A hydraulic motor turns the string of a rock drill through one pair of spur gears, and this is the gear on the motor's shaft. The driven gear has 38 teeth of module 3 and 20° pressure angle, is 36 mm wide, and lies 102 mm from the motor's axis. It needs 470 Nm at 250 rpm, either way round, with the hammer shaking the housing. The shaft is 25 mm, with an 8 x 7 x 32 mm key set 4 mm deep. The greased gear room is 42 mm between its end walls and 100 mm across. The wall on the motor's side has an 82.55 mm hole through it, in line with the shaft, for the motor's spigot. Nothing on the shaft holds the gear endways. One rig takes one, forty a year.

The centre distance fixes the tooth count: 2 x 102 / 3 less 38 leaves 30 teeth, 96 mm over the tips. The tooth force is 470 Nm on 57 mm, or 8.2 kN. On 36 mm of common face that gives about 210 MPa at the tooth root. With shocks and both directions on top, the gear is 16MnCr5, hobbed and then case-hardened, with its bore ground afterwards.

It is 40 mm wide, more than its mate needs. In a 42 mm room it then has 1 mm at each end, so the walls keep it in place without a clip, and the full 36 mm stays in mesh. On the motor's side only the ends of the teeth meet the wall, since they reach 6.7 mm past the edge of its hole.

The keyway is broached right through before hardening. The key is the tightest spot: 371 Nm on a 12.5 mm radius presses about 310 MPa on its 3 mm of height. Each tooth is thinned a little, for 0.2 mm of backlash.

The part in CadQuery (millimetres):

```python
"""Pinion."""

import math
import cadquery as cq


def polar(r, angle):
    return r * math.cos(math.radians(angle)), r * math.sin(math.radians(angle))


def both(value):
    return -value, value


MODULE = 3
PINION_TEETH = 30
BACKLASH = 0.2
GEAR_ROOM = 42
MOTOR_SHAFT = 25
KEY = (8, 7, 32)


def spur_gear(teeth):
    """The outline of an involute gear of 20 degrees, with a tooth on +x."""
    pitch = MODULE * teeth / 2
    base, root, tip = pitch * math.cos(math.radians(20)), pitch - 1.25 * MODULE, pitch + MODULE

    def involute(r):
        pressure = math.acos(min(base / r, 1))
        return math.degrees(math.tan(pressure) - pressure)

    def half(r):
        return 90 / teeth - math.degrees(BACKLASH / 4 / pitch) + involute(pitch) - involute(r)

    start = max(base, root)
    radii = [start + (tip - start) * (k / 5) ** 1.5 for k in range(6)]
    step = 360 / teeth
    outline = cq.Workplane("XY").moveTo(*polar(start, -half(start)))
    for k in range(teeth):
        turn = k * step
        rising = [polar(r, turn - half(r)) for r in radii]
        falling = [polar(r, turn + half(r)) for r in reversed(radii)]
        outline = (
            outline.spline(rising[1:], includeCurrent=True)
            .threePointArc(polar(tip, turn), falling[0])
            .spline(falling[1:], includeCurrent=True)
        )
        for land in both(math.degrees(0.3 * MODULE / root)):
            outline = outline.lineTo(*polar(root, turn + step / 2 + land))
        outline = outline.lineTo(*polar(start, turn + step - half(start)))
    return outline.close()


def make_drill_pinion():
    keyway = cq.Workplane("XY").box(
        MOTOR_SHAFT / 2 + 3.3, KEY[0], GEAR_ROOM, centered=(False, True, False)
    )
    return (
        spur_gear(PINION_TEETH)
        .extrude(GEAR_ROOM - 2)
        .faces(">Z")
        .workplane(origin=(0, 0, 0))
        .hole(MOTOR_SHAFT + 0.02)
        .cut(keyway)
    )


result = make_drill_pinion()
```
